We need the small gear that lets a servo turn a robot's torso.
- Servo horn: 21 mm across, with four M2 threads 2.5 mm deep on a 15 mm circle and an 8 mm centre bore. A screw in that bore, with a head 5.4 mm across, must stay reachable.
- Mating gear: 40 teeth, module 1.5, 20° pressure angle, 8 mm face, at 52.5 mm centre distance. Its teeth lie from 5 to 13 mm above the horn's face.
- Keep 0.3 mm backlash at that distance; the fitter can trim it.
- Torque 0.7 N m lasting, 2 N m at stall, in both directions.
- The two gears must be meshed in one set position, seen from below. The mating gear has a pit in the lower face of the tooth that meets this gear; from above, the deck hides the mesh.
- A deck lies 17 mm above the horn's face.
- It should run quietly and unlubricated, indoors. Ten a year.

The centre distance settles the tooth count: 2 x 52.5 / 1.5 - 40 = 30. At 2 N m the tooth force is 2 / 0.0225 = 89 N. With a form factor of 0.36 that is 89 / (8 x 1.5 x 0.36) = 21 MPa at the root, and 7 MPa at 0.7 N m. Printed PA12 bears that, and it runs dry and quietly.

A 30 mm boss lifts the teeth 5 mm to the mating gear's level. A spigot of 7.8 mm, 0.8 mm long, centres the pinion in the horn, so the screws only clamp it and pass on the torque. They pass through a 4 mm web at the bottom of a 24.5 mm recess. The recess takes a metal washer that spreads their load over the plastic, and keeps the heads inside the gear. A 6 mm bore leaves the horn's own screw in reach.

Each tooth is thinned by 0.15 mm, its share of the backlash. A pit in both faces, in line with a tooth gap, marks the mesh; the fitter sets the lower one against the mating gear's pit.

The part in FreeCAD (millimetres):

```python
"""Waist pinion."""

import math
import FreeCAD as App
import Part
from FreeCAD import Vector

SHEET = 2
PLATE = 3
CLEAR_M2 = 2.3
SERVO_T = 30
HORN_PCD = 15
HORN_Z = 18
HORN_HOLES = [(HORN_PCD / 2, 0), (0, HORN_PCD / 2), (-HORN_PCD / 2, 0), (0, -HORN_PCD / 2)]  # servo horn, 4 x M2
HORN_PILOT, HORN_SPIGOT_L = 8, 0.8  # the horn's centre bore, and how far a spigot enters it
PIVOT_FLANGE = 23.5
PIVOT_BORE = 6
CHASSIS_Z = 11
CHASSIS_TOP = CHASSIS_Z + PLATE
POST_L = 100
BOARD_DECK_Z = CHASSIS_TOP + POST_L
TOP_DECK_Z = BOARD_DECK_Z + SHEET + POST_L
WAIST_HOUSING = dict(outer=86, shoulder=61.5, floor=3, pcd=76)
WAIST_BEARING_Z = TOP_DECK_Z + PLATE + WAIST_HOUSING["floor"]
MODULE = 1.5
PINION_TEETH = 30
GEAR_FACE = 8
BACKLASH = 0.3
SLEEVE_L = 15
GEAR_Z = WAIST_BEARING_Z - PLATE - SLEEVE_L
HANGER_L = 50
PINION_Z = TOP_DECK_Z - HANGER_L + SERVO_T / 2 + HORN_Z


def gear_outline(teeth):
    """Involute spur gear, 20 degrees, with a tooth on the x axis."""
    pitch, pressure = MODULE * teeth / 2, math.radians(20)
    base, tip, root = pitch * math.cos(pressure), pitch + MODULE, pitch - 1.25 * MODULE
    involute = lambda r: math.sqrt(max(r * r / base ** 2 - 1, 0)) - math.acos(min(base / r, 1))
    half = lambda r: (math.pi * MODULE - BACKLASH) / (4 * pitch) + involute(pitch) - involute(r)
    polar = lambda r, a: Vector(r * math.cos(a), r * math.sin(a), 0)
    edges = []
    for k in range(teeth):
        at, step = 2 * math.pi * k / teeth, 2 * math.pi / teeth
        rise, fall = ([polar(r, at + way * half(r)) for r in (root, pitch, tip)] for way in (-1, 1))
        edges += [
            Part.Arc(*rise).toShape(),
            Part.LineSegment(rise[2], fall[2]).toShape(),
            Part.Arc(fall[2], fall[1], fall[0]).toShape(),
            Part.LineSegment(fall[0], polar(root, at + step - half(root))).toShape(),
        ]
    return Part.Face(Part.Wire(edges))


PINION_WEB, PINION_BOSS = 4, 30

lift = GEAR_Z - PINION_Z
pinion = gear_outline(PINION_TEETH).extrude(Vector(0, 0, GEAR_FACE))
pinion.translate(Vector(0, 0, lift))
boss = Part.makeCylinder(PINION_BOSS / 2, lift)
spigot = Part.makeCylinder(HORN_PILOT / 2 - 0.1, HORN_SPIGOT_L, Vector(0, 0, -HORN_SPIGOT_L))  # centres it on the horn
pinion = pinion.fuse(boss).fuse(spigot).removeSplitter()

cuts = [
    Part.makeCylinder(PIVOT_BORE / 2, HORN_SPIGOT_L + PINION_WEB, Vector(0, 0, -HORN_SPIGOT_L)),
    Part.makeCylinder(PIVOT_FLANGE / 2 + 0.5, lift + GEAR_FACE, Vector(0, 0, PINION_WEB)),
]
for x, y in HORN_HOLES:
    cuts.append(Part.makeCylinder(CLEAR_M2 / 2, PINION_WEB, Vector(x, y, 0)))
for z in (lift, lift + GEAR_FACE):  # timing marks, on a gap
    cuts.append(Part.makeCylinder(1, 1.2, Vector(0, -PINION_BOSS / 2 - 3, z - 1.2 / 2)))
for tool in cuts:
    pinion = pinion.cut(tool)

result = pinion.removeSplitter()
Part.show(result)
```
